This is the box head of a talking desk robot, 60 mm wide, 50 high and 40 deep with its 3 mm rear cover, and 100 are needed a year for indoor use. From the middle of its underside, on the neck axis, it takes: the neck's 22.4 mm step through the floor and two M2.5 screws at x ±18, which turn it with up to 0.27 N m; 18.4 mm eyes at x ±14, z 30; a smile 6.8 mm wide on an arc through (±18.4, 14) and (0, 9.8); and a 28 mm speaker centred under the roof. At z 27 each side carries an antenna, its inner face at x ±35, on a 4 mm pin that reaches in to x ±29.6 through a 7 mm foam washer pressed to 1.4 mm, and the cover's barbs reach x ±28.3, 3.5 to 4 mm inside the rim, from z 15 to 35.

Everything but the antennas and the neck screws enters from behind, so the head is one box with its back open. It is PLA, printed face down: the face comes out flat, and the walls rise without support.

Walls are 1.6 mm. The neck screws lie 36 mm apart, so 0.27 N m puts only 0.27 / 0.036 = 7.5 N on each. Openings for eyes and smile are 0.2 mm larger than their pieces, for glue.

The ears are solid, tapering from 19.4 to 11 mm over 4.8 mm with a 0.4 mm crown, so that their undersides rise at 41° to the bed on the whole, but at only 27° where they leave the wall. Layers of 0.1 mm there step out by 0.1 / tan 27° = 0.2 mm, half a line from a 0.4 mm nozzle, and need no support. Each holds a 7.3 mm washer seat and a 4.2 mm pin hole, 4 mm deep. The hole's floor sets the washer's squeeze, and a 2.4 mm hole through it lets glue in from inside.

Two curved ribs, 2.8 mm high, centre the speaker under seven 1.8 mm sound holes. Down each side of the opening runs a ridge, 0.7 mm high, which the barbs catch by 0.6 mm.

CAD program (build123d, mm):

```python
"""Head shell."""

from build123d import *

play = 0.3
glue_gap = 0.2
shoulder_washer, hip_washer, small_washer, squeeze = (8, 12, 2), (16, 20, 4), (4, 7, 2), 0.32
shoulder_gap, hip_gap, small_gap = (round(washer[2] * (1 - squeeze), 1) for washer in (shoulder_washer, hip_washer, small_washer))
wall, edge_r, cover_depth = 1.6, 1.6, 3
ridge, ridge_w, catch_ramp = 0.7, 3, 0.5  # section of the snap: a ridge in the shell, a barbed lip on the cover
head_w, head_h, head_d = 60, 50, 40
head_rim = (head_d - cover_depth) / 2
head_front = -head_rim
eye_x = 14
eye_z = 30
eye_d = 18.4
smile_x = 18.4
smile_end_z = 14
smile_z = 9.8
smile_w = 6.8
grille_r, grille_d = 7, 1.8
ear_z, ear_base_d, ear_top_d, ear_h, ear_crown = 27, 19.4, 11, 4.8, 0.4
ear_pin_d = 4
ear_pin_grip, ear_glue_d, eyelet_room = 4, 2.4, 0.2  # the pin bottoms in the ear, and leaves the eyelet clear of it on the washer
antenna_x = head_w / 2 + ear_h + eyelet_room
thrust_d = 22.4
tab_x = 18
speaker_d = 28
seat_h = 2.8
seat_gap = 16
m25_hole = 2.9
STANDING = (Align.CENTER, Align.CENTER, Align.MIN)
HANGING = (Align.CENTER, Align.CENTER, Align.MAX)


def rounded_box(width, height, y0, y1, closed):
    """A box with rounded edges, but for those round its open side; closed is 0 for the side at y0, -1 for that at y1."""
    with BuildPart() as box:
        with Locations((0, y0, 0)):
            Box(width, y1 - y0, height, align=(Align.CENTER, Align.MIN, Align.MIN))
        fillet(box.edges().filter_by(Axis.Y) + box.edges().group_by(Axis.Y)[closed], edge_r)
    return box.part


def shell(width, height, front, rim, ridge_l):
    """A box that is open at the back, with a snap ridge down each side of the opening."""
    x = width / 2 - wall
    with BuildPart() as box:
        add(rounded_box(width, height, front, rim, 0))
        with Locations((0, front + wall, wall)):
            Box(2 * x, rim - front, height - 2 * wall, align=(Align.CENTER, Align.MIN, Align.MIN), mode=Mode.SUBTRACT)
        with BuildSketch(Plane.XY.offset(height / 2)):
            Polygon((x, rim), (x - ridge, rim - 1), (x - ridge, rim - ridge_w), (x, rim - ridge_w - catch_ramp), align=None)
            mirror(about=Plane.YZ)
        extrude(amount=ridge_l / 2, both=True)
    return box.part


def smile_outline(grow=0.0):
    with BuildSketch() as outline:
        with BuildLine(mode=Mode.PRIVATE) as middle:
            ThreePointArc((-smile_x, smile_end_z), (0, smile_z), (smile_x, smile_end_z))
        SlotArc(middle.wire(), smile_w + 2 * grow)
    return outline.sketch


roof = head_h - wall
seat_r = (speaker_d + glue_gap) / 2
with BuildPart() as box:
    add(shell(head_w, head_h, head_front, head_rim, 33))
    with BuildSketch(Plane.XY.offset(ear_z)):
        with BuildLine():
            base, top = (head_w / 2, ear_base_d / 2), (head_w / 2 + ear_h, ear_top_d / 2)
            SagittaArc(base, top, ear_crown)
            Polyline(top, (top[0], 0), (base[0], 0), base)
        make_face()
        mirror(about=Plane.YZ)
    revolve(axis=Axis((0, 0, ear_z), (1, 0, 0)))
    with Locations((0, 0, ear_z)):  # the pins are glued from inside, through these holes
        Cylinder(ear_glue_d / 2, head_w + 2 * ear_h, rotation=(0, 90, 0), mode=Mode.SUBTRACT)
    for side in (1, -1):  # seats of the antennas' washers and pins
        pin_r = (ear_pin_d + glue_gap) / 2
        with Locations(Plane((side * (antenna_x - small_gap), 0, ear_z), z_dir=(side, 0, 0))):
            Cylinder((small_washer[1] + play) / 2, small_gap, align=STANDING, mode=Mode.SUBTRACT)
            Cylinder(pin_r, ear_pin_grip, align=HANGING, mode=Mode.SUBTRACT)
            Cone(pin_r, pin_r + play, play, align=HANGING, mode=Mode.SUBTRACT)
    with BuildPart():  # two curved ribs locate the speaker
        with BuildSketch(Plane.XZ):
            Polygon((seat_r, roof), (seat_r, roof - seat_h), (seat_r + 1.2, roof - seat_h), (seat_r + 1.2 + seat_h, roof), align=None)
        revolve(axis=Axis.Z)
        Box(seat_gap, head_d, 2 * head_h, mode=Mode.SUBTRACT)
    with BuildSketch(Plane.XZ.offset(-head_front)):
        with Locations((0, eye_z)), GridLocations(2 * eye_x, 0, 2, 1):
            Circle((eye_d + glue_gap) / 2)
        add(smile_outline(glue_gap / 2))
    extrude(amount=-wall, mode=Mode.SUBTRACT)
    with BuildSketch(Plane.XY.offset(roof)):
        Circle(grille_d / 2)
        with PolarLocations(grille_r, 6, 30):
            Circle(grille_d / 2)
    extrude(amount=wall, mode=Mode.SUBTRACT)
    with BuildSketch():
        Circle((thrust_d + play) / 2)
        with GridLocations(2 * tab_x, 0, 2, 1):
            Circle(m25_hole / 2)
    extrude(amount=wall, mode=Mode.SUBTRACT)

result = box.part
```
